- Purpose: end the swing of a robot's lower arm softly, at one end of its travel.
- Datum: the point on a steel backing plate that lies 143 mm from the shoulder axis.
- Backing plate: 26 mm wide, and free for the damper from 23 mm inside the datum to 25 mm outside it. Beyond that lie screw heads.
- Stop: a flat iron face that covers nearly all of that room. Where the working travel ends it is 27.3 mm from the plate at one end and 28.5 mm at the other, and must not be touched yet. The same damper serves both ends.
- Load: 1,100 N m at rated torque is 7.7 kN; 3,000 N m at peak is 21 kN.
- Surroundings: oil, grinding dust and spatter.
- 2,000 are needed a year.

The room in front of the plate is 27.3 mm at the tighter end, so the block is 24 mm high. The arm can use its whole travel with 3.3 mm to spare before the rubber works.

The force sets the area. I use nearly all that the plate offers, 46 by 26 mm. That gives about 6.4 MPa at rated torque and 17.5 MPa at peak, which calls for a hard solid block: NBR of 90 Shore A, which also stands oil. How far it squeezes at peak is to be tested.

The shape is plain so that it presses and cures in a two-part mould. The sides draft by 1.2° from the plate outward, and the upright corners have a 3 mm radius. The struck face has a 1.5 mm round edge, so the first contact doesn't fall on a sharp corner that could tear.

The model, in build123d:

```python
"""Damper."""

import math
from dataclasses import dataclass
from functools import cache
from build123d import *

PITCH = {3: 0.5, 4: 0.7, 5: 0.8, 6: 1, 8: 1.25, 10: 1.5, 12: 1.75}
CLEARANCE = {3: 3.4, 4: 4.5, 5: 5.5, 6: 6.6, 8: 9, 10: 11, 12: 13.5}
COUNTERBORE = {4: 8, 5: 10, 6: 11, 8: 15, 10: 18, 12: 20}
SCREW_HEAD = {3: (5.5, 2.5), 4: (7, 3), 5: (8.5, 4), 6: (10, 5), 8: (13, 6), 10: (16, 8), 12: (18, 10)}  # ISO 4762: head, socket
DRAFT = 1.2
THIN_SHEET = 1.9
CENTRE = ((0, 0),)
PLAN = Plane.XY


def polar(radius, angle, about=(0, 0)):
    return about[0] + radius * math.cos(math.radians(angle)), about[1] + radius * math.sin(math.radians(angle))


def bolt_circle(d, count, start=0):
    return [polar(d / 2, start + 360 * k / count) for k in range(count)]


@dataclass
class Bore:
    """A round seat with a flat floor and a lead-in chamfer; mouth and floor are levels over the plane."""
    plane: Plane
    d: float
    mouth: float
    floor: float
    spots: tuple = CENTRE
    lead: float = 0
    through: bool = False

    def section(self, depth):
        return [(0, 0), (self.d + 2 * self.lead, 0), *[(self.d, -self.lead)] * bool(self.lead), (self.d, -depth), (0, -depth)]

    def shapes(self):
        way = math.copysign(1, self.mouth - self.floor)
        shape = revolved([(d, self.mouth + way * z) for d, z in self.section(abs(self.mouth - self.floor))])
        return [self.plane.location * Pos(*spot) * shape for spot in self.spots]


@dataclass
class Drilled(Bore):
    reamed: bool = False
    point: float = 0.18

    def section(self, depth):
        return [*super().section(depth)[:-1], (0, -depth - (0 if self.through else self.point * self.d))]


@dataclass
class Tapped(Bore):
    fine: float = 0

    @property
    def pitch(self):
        return self.fine or PITCH[self.d]

    def section(self, depth):
        core, end = self.d - self.pitch, depth + 2 * self.pitch
        return super().section(depth) if self.through else [(0, 0), (self.d, 0), (self.d, -depth), (core, -depth), (core, -end), (0, -end - 0.18 * core)]


@dataclass
class Bolts:
    """A set of socket screws: their heads bear at one level and the thread begins at another."""
    size: int
    length: int
    spots: tuple
    head: float
    face: float

    @property
    def way(self):
        return math.copysign(1, self.head - self.face)

    def tapped(self, plane=PLAN, through=None):
        end = self.head - self.way * (self.length + 2 * PITCH[self.size])
        return Tapped(plane, self.size, self.face, end if through is None else through, self.spots, through=through is not None)

    def clear(self, plane=PLAN, sunk_from=None):
        sunk = [] if sunk_from is None else [Bore(plane, COUNTERBORE[self.size], sunk_from, self.head, self.spots)]
        return [*sunk, Drilled(plane, CLEARANCE[self.size], self.head, self.face, self.spots, through=True)]

    def threads(self, through=None):
        end = self.tapped(PLAN, through).floor
        return [{"male": False, "d": self.size, "pitch": PITCH[self.size], "from": [u, v, self.face], "to": [u, v, end]} for u, v in self.spots]

    def at(self, place):
        return [place * Pos(u, v, self.head) * Rot(90 - 90 * self.way, 0, 0) * make_screw(self.size, self.length) for u, v in self.spots]


@dataclass(frozen=True)
class Buffer:
    """A solid rubber block, 90 Shore A, bonded to a steel plate whose ear on +x takes the screws, outside the struck face."""
    length: float
    width: float
    rubber: float
    ear: float = 14

    @property
    def height(self):
        return THIN_SHEET + self.rubber

    @property
    def bolts(self):
        return Bolts(5, 10, [((self.length + self.ear) / 2, side * 6) for side in (1, -1)], THIN_SHEET, 0)

    @property
    def plate(self):
        return pierced(oblong(-self.length / 2, self.length / 2 + self.ear, -self.width / 2, self.width / 2, 2), self.bolts)


SHOULDER_BUFFER = Buffer(46, 26, 24)


def chamfered(profile):
    """A turned profile (diameter, level[, chamfer]) as corner points (radius, level)."""
    points, out = [Vector(p[0] / 2, p[1]) for p in profile], []
    for k, (corner, point) in enumerate(zip(profile, points)):
        out += [point + (other - point).normalized() * corner[2] for other in (points[k - 1], points[(k + 1) % len(points)])] if len(corner) > 2 else [point]
    return [(p.X, p.Y) for p in out]


def revolved(profile):
    return Solid.revolve(Face(Wire.make_polygon([(r, 0, z) for r, z in chamfered(profile)])), 360, Axis.Z)


def closed(arcs):
    """The face inside a row of arcs (start, middle, end) that straight lines join."""
    edges = []
    for (a, m, b), (following, _, _) in zip(arcs, arcs[1:] + arcs[:1]):
        if (a - b).length > 1e-6:
            edges.append(Edge.make_three_point_arc(a, m, b))
        if (following - b).length > 1e-6:
            edges.append(Edge.make_line(b, following))
    face = Face(Wire(edges))
    return face if face.normal_at().Z > 0 else -face


def rounded(corners):
    """The face inside corners (u, v[, radius])."""
    points, arcs = [Vector(*c[:2]) for c in corners], []
    for k, (corner, point) in enumerate(zip(corners, points)):
        a, b = ((other - point).normalized() for other in (points[k - 1], points[(k + 1) % len(points)]))
        radius, half = corner[2] if len(corner) > 2 else 0, math.radians(a.get_angle(b)) / 2
        arcs.append((point + a * (radius / math.tan(half)), point + (a + b).normalized() * (radius / math.sin(half) - radius), point + b * (radius / math.tan(half))))
    return closed(arcs)


def oblong(u0, u1, v0, v1, radius=0):
    return rounded([(u0, v0, radius), (u1, v0, radius), (u1, v1, radius), (u0, v1, radius)])


def centred(width, height, radius=0, at=(0, 0)):
    return oblong(at[0] - width / 2, at[0] + width / 2, at[1] - height / 2, at[1] + height / 2, radius)


def turned(profile, plane=PLAN, spots=CENTRE, mode=Mode.ADD):
    shape = revolved(profile)
    add([plane.location * Pos(*spot) * shape for spot in spots], mode=mode)


def prism(plane, outline, start, end, mode=Mode.ADD):
    extrude(plane.offset(start) * outline, abs(end - start), dir=plane.z_dir * math.copysign(1, end - start), mode=mode)


def tapered(plane, outline, start, end, draft=DRAFT):
    shape = Solid.extrude_taper(outline, (0, 0, abs(end - start)), draft)
    return plane.offset(start).location * (shape if end > start else shape.mirror(Plane.XY))


def drafted(plane, outline, start, *ends, mode=Mode.ADD):
    """Extrudes from a parting to each end, with draft."""
    add([tapered(plane, outline, start, end) for end in ends], mode=mode)


def hexagon(flats):
    return rounded(bolt_circle(flats / math.cos(math.pi / 6), 6))


def pierced(outline, *openings):
    """An outline less its openings: other outlines, screws' clearance holes, or (diameter, spots)."""
    wires = []
    for opening in openings:
        if isinstance(opening, Bolts):
            opening = (CLEARANCE[opening.size], opening.spots)
        wires += [opening.outer_wire()] if isinstance(opening, Face) else [Pos(*spot) * Wire.make_circle(opening[0] / 2) for spot in opening[1]]
    return Face(outline.outer_wire(), wires)


@cache
def make_damper(buffer):
    with BuildPart() as damper:
        drafted(PLAN, centred(buffer.length, buffer.width, 3), 0, buffer.rubber)
        fillet(damper.faces().sort_by(Axis.Z)[-1].edges(), 1.5)
    return damper.part


@cache
def make_screw(size, length):
    head, socket = SCREW_HEAD[size]
    with BuildPart() as screw:
        turned([(0, -length), (size, -length, 0.4), (size, 0), (head, 0), (head, size, 0.08 * size), (0, size)])
        prism(PLAN, hexagon(socket), size, 0.45 * size, Mode.SUBTRACT)
    return screw.part


result = make_damper(SHOULDER_BUFFER)
```
